At each end of a swinging beam hangs a guided air cylinder with a gripper. Their hole patterns do not match. Design the piece between them; we need 60 a year.

Heights count from the cylinder's underside, widths from its middle.
- Beam end: 60 mm square, centred at height 44, with four M6 threads on a 30 mm square.
- Cylinder: 93 wide, 123 high. Four M5 screws come through it at ±17, heights 18 and 70.
- The gap between beam end and cylinder back is 20 mm; the gripper's reach depends on it.
- Two check valves, 19 mm in diameter and 77 tall with M6 studs, must stand close by within the same gap.

The beam makes half a turn in a second, so weight counts. If the gripper lands on something, the cylinder pushes up with 300 N along an axis 41 mm from the beam's end.

The gap sets the thickness, 20 mm, so the piece is a flat plate, milled from 6061 to keep the beam's ends light, then anodised.

It goes on the beam first. Four M6 screws sit in counterbores 7 deep on the cylinder's side, so their heads lie 1 mm clear of it. The cylinder's M5 screws then find threads that run right through the plate. Between a counterbore and the nearest thread 3 mm of metal remains.

A push of 300 N at 41 mm is 12 Nm. Tipping about the beam's edge, it pulls about 120 N on each of the two far M6 screws, which is little.

The plate is 96 wide and rises to 96, above the beam's top at 74. In its upper edge are two M6 threads, 12 deep, at ±36. There the valves stand upright, 19 mm across over a 20 mm edge, beside the cylinder and above the beam.

CAD program (CadQuery, mm):

```python
"""Head plate."""

from math import radians, tan
import cadquery as cq

COLUMN_Z = (550, 1392)
BEAM = 60
SLOT_X = 15
SEAT_T = 16
BEAM_Z = COLUMN_Z[1] + SEAT_T + BEAM / 2
HEAD_Z = 1394
HEAD_BODY = (93, 42, 123)
HEAD_PLATE_T = 20
HEAD_PLATE_TOP = 96
HEAD_SCREWS = [(s * 17, z) for s in (-1, 1) for z in (18, 70)]
CHECK_VALVE_X = 36
METRIC = {3: (0.5, 3.4, 6.5, 5.5), 4: (0.7, 4.5, 8, 7), 5: (0.8, 5.5, 10, 8.5), 6: (1, 6.6, 11, 10), 8: (1.25, 9, 15, 13),
          10: (1.5, 11, 18, 16), 12: (1.75, 13.5, 20, 18), 16: (2, 17.5, 25, 24), 20: (2.5, 22, 33, 30)}


def grid(dx, dy, centre=(0, 0)):
    return [(centre[0] + s * dx / 2, centre[1] + t * dy / 2) for s in (-1, 1) for t in (-1, 1)]


def tapped(size, depth):
    """Cutter for a blind tapped hole down from the origin, with the drill's point."""
    pitch = METRIC[size][0]
    r, drill = size / 2, round(size - pitch, 1) / 2
    end = depth + 3 * pitch
    return (
        cq.Workplane("XZ")
        .polyline([(0, 0), (r, 0), (r, -depth), (drill, -depth), (drill, -end), (0, -end - drill / tan(radians(59)))])
        .close()
        .revolve(360, (0, 0), (0, 1))
    )


y0, y1 = HEAD_BODY[1] / 2, HEAD_BODY[1] / 2 + HEAD_PLATE_T
plate = (
    cq.Workplane("XY")
    .box(96, HEAD_PLATE_T, HEAD_PLATE_TOP - 4, centered=(True, False, False))
    .translate((0, y0, 4))
    .edges("|Y")
    .fillet(2)
)
plate = (
    plate.copyWorkplane(cq.Workplane("XZ", origin=(0, y0, 0)))
    .pushPoints(grid(2 * SLOT_X, 2 * SLOT_X, (0, BEAM_Z - HEAD_Z)))
    .cboreHole(METRIC[6][1], METRIC[6][2], 7)
    .pushPoints(HEAD_SCREWS)
    .hole(5)
)
for s in (-1, 1):
    plate = plate.cut(tapped(6, 12).translate((s * CHECK_VALVE_X, (y0 + y1) / 2, HEAD_PLATE_TOP)))

result = plate
```
